The user clamps a filter by swinging a lever over from one side to the other, through 180°. It turns a 12 mm shaft that lies below the filter and points at the user. Two levers go into each cabinet, 1,200 a year.

Measure from the shaft's axis, and forward from the filter's front face.
- A ledge lies 14 mm below the axis and reaches 120 mm to both sides and 12 mm forward. It stops the lever, which should lie level at both ends.
- A bought ball knob, 25 mm across with an M6 thread, faces the user. A fence on the door follows an arc of 90 mm radius and must meet the knob if the clamp isn't locked.
- The lever passes in front of the filter. One put in upside down stands 7 mm further forward, and must block it.
- The filter's handle begins 107 mm above the axis when the filter is down.

The shaft needs 1.9 N m before friction; allow 100 N at the knob.

The fence's arc puts the knob 90 mm from the axis, where 1.9 N m takes 1.9 / 0.09 = 21 N before friction. The lever is flat S235, 5 mm thick, laser cut, tumbled for the hand, welded to the shaft and zinc plated with it.

Its outer end is a disc of 14 mm radius. That equals the ledge's depth below the axis, so the lever lies level at either stop, and the smaller knob stays clear of the ledge. The end reaches 104 mm, short of the filter's handle.

The knob's screw is countersunk from behind, because a raised head could catch the filter as the lever passes. That sink is (13.4 - 6.6) / 2 = 3.4 mm deep, more than a 3 mm plate has.

The arm is 14 mm wide and runs into a 22 mm eye through 6 mm radii. Beside the eye, 100 N at 79 mm gives 7,900 / 163 = 48 MPa.

The part in build123d (millimetres):

```python
"""Clamp lever, about the shaft's axis. z = 0 is its rear face, 3 mm in front of the filter, and +z points at the user."""

from build123d import *

WALL = 2  # sheet of the beam about the shaft, whose lower flange is the ledge
CLEAR = {3: 3.4, 4: 4.5, 5: 5.5, 6: 6.6}  # ISO 273 clearance holes
SHAFT_D = 12
BEAM_H = 32
LEVER_L = 90
LEVER_W = 14
LEVER_T = 5
LEVER_EYE = 22
KNOB_SINK = 2.24 * 6


def span(u0, u1, v0, v1, mode=Mode.ADD):
    """A rectangle in the open sketch, by its edges."""
    with Locations(((u0 + u1) / 2, (v0 + v1) / 2)):
        Rectangle(abs(u1 - u0), abs(v1 - v0), mode=mode)


def circles(points, d, mode=Mode.ADD):
    """A pattern of circles in the open sketch."""
    with Locations(*points):
        Circle(d / 2, mode=mode)


with BuildPart() as lever:
    with BuildSketch() as outline:
        Circle(LEVER_EYE / 2)
        span(0, LEVER_L, -LEVER_W / 2, LEVER_W / 2)
        circles([(LEVER_L, 0)], BEAM_H - 2 * WALL)  # rests on the beam's ledge at both ends of the swing
        fillet(outline.vertices().filter_by(lambda v: abs(abs(v.Y) - LEVER_W / 2) < 0.01), 6)
        Circle(SHAFT_D / 2 + 0.05, mode=Mode.SUBTRACT)
    extrude(amount=LEVER_T)
    with Locations(Location((LEVER_L, 0), (180, 0, 0))):
        CounterSinkHole(CLEAR[6] / 2, KNOB_SINK / 2, counter_sink_angle=90)

result = lever.part
```
